This is the top deck of a six-arm drone's frame, 300 a year. With the drone's axis as origin and arm 1 along +x, it lies on tube clamps at radii 112 and 185 mm on six arms 60° apart, each with M3 threads 12 mm either side of the arm and screw heads 5.5 mm wide standing up 19 mm either side; it also lies on sixteen M4 spacers at x = ±(116 ± 8), y = ±(72 ± 16), and carries M3 cover posts at (±118, 118) and (0, -154), a 28 mm antenna foot taped at (-48, -145) and a 46 × 32 mm receiver taped at (-148, 0). Each arm bends the frame with up to 55 N m, shared with a lower plate 38 mm away centre to centre; a circuit board 140 mm across flats below must stay reachable, and the cover leaves 175 mm from the axis between arms and 212 mm along them.

The arm's moment becomes a force in the plane of the plate: 55 N m / 38 mm = 1.4 kN. A flat sheet carries that well, so I laser-cut it from 2 mm aluminium 6061-T6.

A hexagonal hatch, 166 mm across flats, opens the middle over the 140 mm board. A slot between the clamps of each arm and two larger ones at front and rear take out more metal. The outline keeps 4 mm from the cover between arms and stops 195 mm out along them.

The deck has its own 3.4 mm screw holes. Beside them, 6.2 mm holes clear the clamps' 5.5 mm heads, so the plate lies flat and comes off without loosening an arm. Spacer holes are 4.5 mm.

One compromise remains: the receiver bridges an arm slot 26 mm wide, which leaves its tape only 3 mm along each side.

The part in CadQuery (millimetres):

```python
"""Upper plate."""

from math import cos, radians, sin
import cadquery as cq

ARM_Z = 428
ARMS = range(6)
ARM_STEP = 60
M3_CLEAR, M4_CLEAR = 3.4, 4.5
PLATE_T = 2
UPPER_INSET = 8
CLAMP_R = (112, 185)
CLAMP_H = 18
CLAMP_BOLT = 19
DECK_SCREW = 12
HEAD_HOLE = 6.2
DECK_LOW = ARM_Z - CLAMP_H
BELLY = DECK_LOW - PLATE_T
POSTS = [(118, 118), (-118, 118), (0, -154)]
HATCH_R, WINDOW_R, WINDOW_SIZE, ARM_WINDOW, UPPER_REACH = 96, 124, (62, 36), (50, 26), 195
COVER_FLAT, LUG_R, LUG_TIP, LUG_ROOT = 179, 220, 24, 41
TRACK = 258
LEG_Y = 72
SPLAY = 20
SKID_Z = 18
LEG_TOP = (BELLY - SKID_Z) / cos(radians(SPLAY))
SHOE_SCREWS = (16, 32)


def swung(point, angle):
    c, s = cos(radians(angle)), sin(radians(angle))
    return point[0] * c - point[1] * s, point[0] * s + point[1] * c


def shifted(points, inset):
    """A polygon, anticlockwise, with each side moved in by inset."""
    if sum(a[0] * b[1] - a[1] * b[0] for a, b in zip(points, points[1:] + points[:1])) < 0:
        points = points[::-1]
    out = []
    for a, b, c in zip(points[-1:] + points, points, points[1:] + points[:1]):
        u, v = (cq.Vector(b) - cq.Vector(a)).normalized(), (cq.Vector(c) - cq.Vector(b)).normalized()
        way = cq.Vector(-u.y - v.y, u.x + v.x) * (1 / (1 + u.dot(v)))
        out.append((b[0] + way.x * inset, b[1] + way.y * inset))
    return out


def body_plan(reach):
    """The body's outline, with its lugs cut short at reach."""
    root = (COVER_FLAT - LUG_ROOT * sin(radians(30))) / cos(radians(30))
    tip = LUG_TIP + (LUG_ROOT - LUG_TIP) * (LUG_R - reach) / (LUG_R - root)
    return [swung(p, k * ARM_STEP) for k in ARMS for p in ((root, -LUG_ROOT), (reach, -tip), (reach, tip), (root, LUG_ROOT))]


CLAMP_BOLTS, DECK_SCREWS = ([swung((r, y), k * ARM_STEP) for k in ARMS for r in CLAMP_R for y in (-off, off)] for off in (CLAMP_BOLT, DECK_SCREW))
SHOE_X = TRACK - LEG_TOP * sin(radians(SPLAY))
SHOE_HOLES = [swung((SHOE_X + x * SHOE_SCREWS[0] / 2, leg + y * SHOE_SCREWS[1] / 2), side) for side in (0, 180) for leg in (-LEG_Y, LEG_Y) for x in (-1, 1) for y in (-1, 1)]

hatch = cq.Workplane("XY").transformed(rotate=(0, 0, 30)).polygon(6, 2 * HATCH_R).extrude(PLATE_T)

result = (
    cq.Workplane("XY")
    .polyline(shifted(body_plan(UPPER_REACH + UPPER_INSET), UPPER_INSET))
    .close()
    .extrude(PLATE_T)
    .cut(hatch)
    .edges("|Z")
    .fillet(6)
    .pushPoints([(0, WINDOW_R), (0, -WINDOW_R)])
    .slot2D(*WINDOW_SIZE)
    .cutThruAll()
    .polarArray(sum(CLAMP_R) / 2, 0, 360, len(ARMS))
    .slot2D(*ARM_WINDOW)
    .cutThruAll()
)
for points, d in ((DECK_SCREWS + POSTS, M3_CLEAR), (CLAMP_BOLTS, HEAD_HOLE), (SHOE_HOLES, M4_CLEAR)):
    result = result.pushPoints(points).circle(d / 2).cutThruAll()
```
